Two upright hinge plates, with 120 mm between their inner faces, carry a sprayer's wing; this part ties them together and closes the space between them against light, dust and wind. From the hinge pin's axis, the wing beam's top face is 346 mm down and begins 37 mm outboard. The plates stand on it from 40 to 520 mm outboard. Each has a window from 120 to 440 mm outboard and from 155 to 295 mm down. The hood's cloth roof is open between the plates, where it would slope forward from 73 to 129 mm below the axis. The opening runs on to 523 mm outboard. An estimated 5 kN acts fore and aft at the pin, across the plates. Twenty a year.

A force across the plates bends them about their thin direction. A sheet joined to both and to the beam turns them into a box, and the same sheet can be the missing piece of roof.

It is one strip of 4 mm S355, 120 mm wide to fit the gap, laser-cut and folded twice with an inside radius of 8 mm, with two small cheeks of 12 mm S355 welded to its outer end. It rises from the beam 55 mm outboard of the pin, runs level 135 mm below the pin, and at 520 mm turns up to 50 mm below the pin, above the cloth. Fillet welds join it to the plates as far as they reach, which is 501 mm outboard at the level part. The level part lies 20 mm above the windows, which leaves a land to weld on, and the windows stay open below it.

An upturn between the plates, at 485 mm, could be welded to them over its full height, but the cloth's opening would run on 38 mm past it, and let in light, dust and wind. At 520 mm only 3 mm is left to the opening's end, or 5 mm at the front, where the cloth meets the bend. The upturn then stands past the plates, whose outer edges lean in to 494 mm at its top, and air could pass round their ends into the hood. The cheeks close that way. They are as thick as the plates and in line with them, so they keep the same 3 mm from the cloth at the sides, and they are welded to the strip and, across a gap of 1 mm, to the plates' edges. They reach 10 mm below the level part, which leaves room for a weld and takes them below the cloth at the front.

Three separate strips would need two more welds at the corners. The web is painted with the wing.

CAD program (CadQuery, mm):

```python
"""Lug web. Boxes a wing's two lugs, and is the roof between them"""

import cadquery as cq

BAR = 178
BAR_Z = 925
BAR_TOP = BAR_Z + BAR / 2
HINGE_Z = 1360
LUG_FROM = 40
LUG_WEB = 4
LUG_WEB_Z = -135
BEAM = 120
ROOF_Z = 1310
LUG_REACH = 520
LUG_CORNER = (490, -10)  # a hinge plate's outer edge leans in from LUG_REACH, on the beam, to here
PLATE = 12
CHEEK_DROP, WELD_GAP = 10, 1


def plate_end(z):
    """How far outboard a hinge plate reaches at a height."""
    base = BAR_TOP - HINGE_Z
    return LUG_REACH + (LUG_CORNER[0] - LUG_REACH) * (z - base) / (LUG_CORNER[1] - base)


def bends(*corners):
    """Selects the edges across the web at corners (y, z)."""
    first, second = [cq.selectors.NearestToPointSelector((0, y, z)) for y, z in corners]
    return first + second


front, back = LUG_FROM + 15, LUG_REACH  # the cloth's opening ends 3 further out
bottom = BAR_TOP - HINGE_Z
low, top = LUG_WEB_Z - CHEEK_DROP, ROOF_Z - HINGE_Z

web = (
    cq.Workplane("YZ")
    .polyline([
        (front, bottom),
        (front, LUG_WEB_Z),
        (back, LUG_WEB_Z),
        (back, top),
        (back - LUG_WEB, top),
        (back - LUG_WEB, LUG_WEB_Z + LUG_WEB),
        (front - LUG_WEB, LUG_WEB_Z + LUG_WEB),
        (front - LUG_WEB, bottom),
    ])
    .close()
    .extrude(BEAM / 2, both=True)
)
# inside, then outside of the two bends
web = web.edges("|X").edges(bends((front, LUG_WEB_Z), (back - LUG_WEB, LUG_WEB_Z + LUG_WEB))).fillet(2 * LUG_WEB)
web = web.edges("|X").edges(bends((front - LUG_WEB, LUG_WEB_Z + LUG_WEB), (back, LUG_WEB_Z))).fillet(3 * LUG_WEB)

for s in (-1, 1):  # cheeks, which carry the hinge plates on to the upturn
    cheek = (
        cq.Workplane("YZ")
        .workplane(offset=s * BEAM / 2)
        .polyline([(plate_end(low) + WELD_GAP, low), (back, low), (back, top), (plate_end(top) + WELD_GAP, top)])
        .close()
        .extrude(s * PLATE)
    )
    web = web.union(cheek)

result = web
```
